- Carries a full bottle by the fingers or on a hook, and folds down when let go.
- It turns in two blind plastic sockets in the cap, 4.1 mm in bore and 5.1 mm deep. They face outward on one axis, with their mouths 47.5 mm apart.
- From that axis, the cap's top is 14 mm up. Its widest part, 47.8 mm across, is 11.5 to 14 mm down.
- Folded, it may rest on the bottle's shoulder: 48.5 mm across down to 21 mm below the axis, 56 at 35 mm, 60 at 39 mm, then rounding out to 72 at 60 mm. Measured along the axis, it should be no wider than the 73 mm body.
- Upright, it leaves an opening 50 mm wide and 25 mm high over the cap.
- Loads: 60 N upward, or 60 N sideways at any point, with no lasting bend and without coming off.
- Wet use; 100,000 a year.

Blind sockets leave no room for pins, so the handle is a spring that holds itself in. It is 3.9 mm hard-drawn stainless 301 wire, bent in one plane on a CNC bender, stress relieved and polished.

Each end reaches 4.9 mm into its socket, with about 0.2 mm of end play. To fit it, a fixture spreads the ends by 9.8 mm; I estimate 1080 MPa, from which this wire springs back.

The bow is 68.4 mm wide and its crown stands 43.8 mm from the axis. Upright, that leaves 25.4 mm over a 50 mm width. Folded, the crown lies on the shoulder, 41° from plumb.

With a section modulus of 5.82 mm³, 60 N upward gives 30 × 23.75 / 5.82 = 122 MPa, and 60 N sideways at the bow about 470 MPa. The elbows are tight, 2.55 mm inside, so the wire must pass a wrap test on its own diameter.

A direct outward pull at an elbow sets the wire and the bow. With 3.8 mm wire and a rounder bow, 5.5 mm taller, an end may spring out near 50 N, 10 N short of the brief. The sockets have room for 3.9 mm, with 0.2 mm to turn in, and stiffness goes with the fourth power of the diameter. The low, flat bow does the rest: its give goes with the square of the height above the axis, summed along the wire, which falls from 92,800 to 75,400 mm³ a side, or to 0.81. An end then holds to about 50 × (3.9 / 3.8)⁴ / 0.81 = 68 N. That is 13% in hand on an estimate, so the first handles get a 60 N pull at each elbow.

The model, in CadQuery:

```python
"""Handle, upright along +Y. The origin is the middle of the crown's wire, 43.8 above the socket axis."""

import math

import cadquery as cq

WIRE_D = 3.9  # turns in sockets of 4.1
ELBOW_R, SPLAY, LEG, CORNER_R = 4.5, 4, 27, 10
CROWN_R, CROWN_ANGLE = 138, 10  # the arch behind the neck and half its angle; low and flat, to keep the ends in
CORNER_ANGLE = 90 + SPLAY - CROWN_ANGLE
STUB, TIP_CHAMFER = 7, 0.3


def chord(radius, turn, heading):
    """The step across an arc that sets off at heading and turns clockwise."""
    length = 2 * radius * math.sin(math.radians(turn / 2))
    direction = math.radians(heading - turn / 2)
    return length * math.cos(direction), length * math.sin(direction)


def handle_path():
    """Half of the wire's middle line, hanging from its crown."""
    return (
        cq.Workplane("XY")
        .threePointArc(chord(CROWN_R, CROWN_ANGLE / 2, 0), chord(CROWN_R, CROWN_ANGLE, 0))
        .tangentArcPoint(chord(CORNER_R, CORNER_ANGLE, -CROWN_ANGLE))
        .polarLine(LEG, -90 - SPLAY)
        .tangentArcPoint(chord(ELBOW_R, 90 - SPLAY, -90 - SPLAY))
        .line(-STUB, 0)
        .wire()
    )


path = handle_path()
handle = (
    cq.Workplane("YZ")
    .circle(WIRE_D / 2)
    .sweep(path)
    .faces("%PLANE")
    .faces("<Y")
    .edges()
    .chamfer(TIP_CHAMFER)
)

result = handle.mirror("YZ", union=True)
```
